Two covers enclose a robot hand's forearm. They carry no load from the hand, but must show the valves inside and keep two clear panes in place.

Datum: arm axis, x = 0 at the wrist, y to the thumb, z out of the back.

- Cage inside, x/radius: −172/38.3, −165/40.7, −150/43.1, −132 to −35/44, −25/41.5, −10/35.8.
- Base plate: radius 34.5, x −178 to −172.
- Wrist at x = 0: 78 wide, 65 high.
- Pane: outer radius 44, 110° wide about z, x −130 to −36.
- M2.5 × 16 screws along +y, at x/z −27/39 and −165/36.2. Their threads start at y = 0 in the cage; slim passages 6 mm wide lead there from y = −10.3. Before them, from y = −31, the cage has notches 8.4 mm wide, open to the outside. The palm side has the same screws, passages and notches, turned half round the arm.
- At most 110 mm across.
- Smooth white outside; 20 a year.

The screw positions allow one shape for both covers: the second is the first turned half round the arm. Each is a half shell, parted at z = 0.

It is printed in PA12 powder, then smoothed and painted. The double-curved shell with inner bosses needs no tool that way. The wall is 1.8 mm, a little more at the base end, and follows the cage to 95 mm across.

The window is 85 × 63 mm, and its base end bows out by 3 mm more. It is smaller than the pane all round, so the pane can't fall out. Its corners have 6 mm radius and its outer edge is rounded by 0.8 mm. Two ribs beside it stand 0.2 mm off the pane and keep it from lifting.

The screw heads sink into 5.2 mm pockets and seat at y = −12. The bosses are 8 mm thick there, but neck down to 5.6 mm from y = −10.5 to pass the cage. The wrist end is an arc, cut back by 5.6 mm in the middle.

CAD program (FreeCAD, mm):

```python
"""Forearm cover. The back half; the palm side is the same piece, turned over."""

import math
import FreeCAD as App
import Part
from FreeCAD import Vector

COVER_SIZES = [(-177.8, 37, 37), (-173, 40.2, 40.2), (-165, 43, 43), (-150, 45.3, 45.3), (-125, 46.4, 46.4), (-60, 47.5, 47.5),
               (-40, 47.6, 47.3), (-25, 47, 45.3), (-10, 44.3, 40), (0, 41.5, 35.5)]
COVER_T, COVER_SEAM, MOUTH_SAG = 1.8, 0.05, 5.6
WINDOW_X, WINDOW_W, WINDOW_R, WINDOW_SAG, WINDOW_EDGE = (-124, -39), 63, 6, 3, 0.8
COVER_SCREWS, COVER_POCKET_D, COVER_BOSS_R, COVER_SEAT_Y = [(-27, 39), (-165, 36.2)], 5.2, 4, -12  # x, z; they lie across the arm
COVER_NECK_R = 2.8
COVER_NECK_L = 10.5
PANE_R = 43
PANE_T = 1
PANE_RIB_AT, PANE_RIB_W, PANE_PLAY = 50, 3, 0.2  # ribs in the cover keep the pane in its recess; degrees, degrees, mm
CLEAR = {2.2: 2.4, 2.5: 2.9, 3: 3.4, 4: 4.5, 5: 5.5, 6: 6.6}  # clearance holes


def post(d, at, y0, y1):
    """A cylinder across the arm, at (x, z)."""
    x, z = at
    return Part.makeCylinder(d / 2, y1 - y0, Vector(x, y0, z), Vector(0, 1, 0))


def row_at(rows, x):
    """The sizes at x, on curves through the rows that never overshoot them."""
    k = max(i for i in range(len(rows) - 1) if i == 0 or rows[i][0] <= x)
    step = rows[k + 1][0] - rows[k][0]
    t = (x - rows[k][0]) / step

    def slope(i, c):
        rates = [(rows[j + 1][c] - rows[j][c]) / (rows[j + 1][0] - rows[j][0]) for j in (i - 1, i) if 0 <= j < len(rows) - 1]
        return 2 * rates[0] * rates[-1] / (rates[0] + rates[-1]) if rates[0] * rates[-1] > 0 else 0

    return [(1 + 2 * t) * (1 - t) ** 2 * rows[k][c] + t * (1 - t) ** 2 * step * slope(k, c)
            + t * t * (3 - 2 * t) * rows[k + 1][c] + t * t * (t - 1) * step * slope(k + 1, c) for c in (1, 2)]


def oval_point(rows, x, wall, angle):
    w, h = row_at(rows, x)
    return Vector(x, (w - wall) * math.cos(angle), (h - wall) * math.sin(angle))


def lofted(point, xs, count):
    """A smooth solid through sections at xs, each a closed spline through count points."""
    angles = [2 * math.pi * k / count - math.pi / 2 for k in range(count)]
    wires = []
    for x in xs:
        curve = Part.BSplineCurve()
        curve.interpolate(Points=[point(x, a) for a in angles], PeriodicFlag=True,
                          Parameters=[float(k) for k in range(count + 1)])
        wires.append(Part.Wire([curve.toShape()]))
    return Part.makeLoft(wires, True, False, False, 8)


def forearm(wall):
    steps = (-178.5, -176, -173, -169, -164, -157, -148, -136, -120, -100, -80, -62, -48, -37, -28, -20, -13, -6, 0.5)
    return lofted(lambda x, a: oval_point(COVER_SIZES, x, wall * (1 + 0.2 * (x < -170)), a), steps, 16)


def rounded(points, radii):
    """A polygon with an arc at each corner."""
    arcs = []
    for i, (p, r) in enumerate(zip(points, radii)):
        u = (points[i - 1] - p).normalize()
        v = (points[(i + 1) % len(points)] - p).normalize()
        half = u.getAngle(v) / 2
        reach = r / math.tan(half)
        middle = p + (u + v).normalize() * (r / math.sin(half) - r)
        arcs.append((p + u * reach, middle, p + v * reach))
    edges = []
    for i, (start, middle, end) in enumerate(arcs):
        edges.append(Part.Arc(start, middle, end).toShape())
        edges.append(Part.LineSegment(end, arcs[(i + 1) % len(arcs)][0]).toShape())
    return Part.Face(Part.Wire(edges))


def window_prism(xs, width, radius, sag):
    corners = [(xs[0], -width / 2), (xs[1], -width / 2), (xs[1], width / 2), (xs[0], width / 2), (xs[0] - 1.3 * sag, 0)]
    return rounded([Vector(x, y, -60) for x, y in corners], [radius] * 4 + [120]).extrude(Vector(0, 0, 120))


(tail, *_), (mouth, wide, _) = COVER_SIZES[0], COVER_SIZES[-1]
arc = Part.Arc(Vector(mouth, -wide, COVER_SEAM), Vector(mouth - MOUTH_SAG, 0, COVER_SEAM), Vector(mouth, wide, COVER_SEAM)).toShape()
sides = Part.makePolygon([Vector(x, y, COVER_SEAM) for x, y in
                          [(mouth, wide), (mouth, 60), (tail, 60), (tail, -60), (mouth, -60), (mouth, -wide)]])
cover = Part.Face(Part.Wire([arc] + sides.Edges)).extrude(Vector(0, 0, 60))
cover = cover.common(forearm(0)).cut(forearm(COVER_T))

# bosses and ribs end in the middle of the wall
core = forearm(COVER_T / 2)
inside = []
for at in COVER_SCREWS:
    neck = post(2 * COVER_NECK_R, at, -COVER_NECK_L, COVER_SEAM)
    boss = post(2 * COVER_BOSS_R, at, COVER_SEAT_Y - 25, -COVER_NECK_L)
    inside.append(neck.fuse(boss).common(core))

r = PANE_R + PANE_T + PANE_PLAY
profile = Part.Face(Part.makePolygon([Vector(WINDOW_X[0], r, 0), Vector(WINDOW_X[0], 50, 0), Vector(WINDOW_X[1], 50, 0),
                                      Vector(WINDOW_X[1], r, 0), Vector(WINDOW_X[0], r, 0)]))
rib = profile.revolve(Vector(0, 0, 0), Vector(1, 0, 0), PANE_RIB_W)
for side in (-1, 1):
    turned = rib.rotated(Vector(0, 0, 0), Vector(1, 0, 0), 90 + side * PANE_RIB_AT - PANE_RIB_W / 2)
    inside.append(turned.common(core))
cover = cover.fuse(inside).removeSplitter()

cover = cover.cut(window_prism(WINDOW_X, WINDOW_W, WINDOW_R, WINDOW_SAG))
# the window's rim is the longest wire of the outer face after its outline
outer = max(cover.Faces, key=lambda f: f.Area)
rim = sorted(outer.Wires, key=lambda w: w.Length)[-2]
cover = cover.makeFillet(WINDOW_EDGE, rim.Edges)

cover = cover.cut([post(COVER_POCKET_D, at, COVER_SEAT_Y - 30, COVER_SEAT_Y) for at in COVER_SCREWS]
                  + [post(CLEAR[2.5], at, COVER_SEAT_Y - 1, 1) for at in COVER_SCREWS])

result = cover
Part.show(result)
```
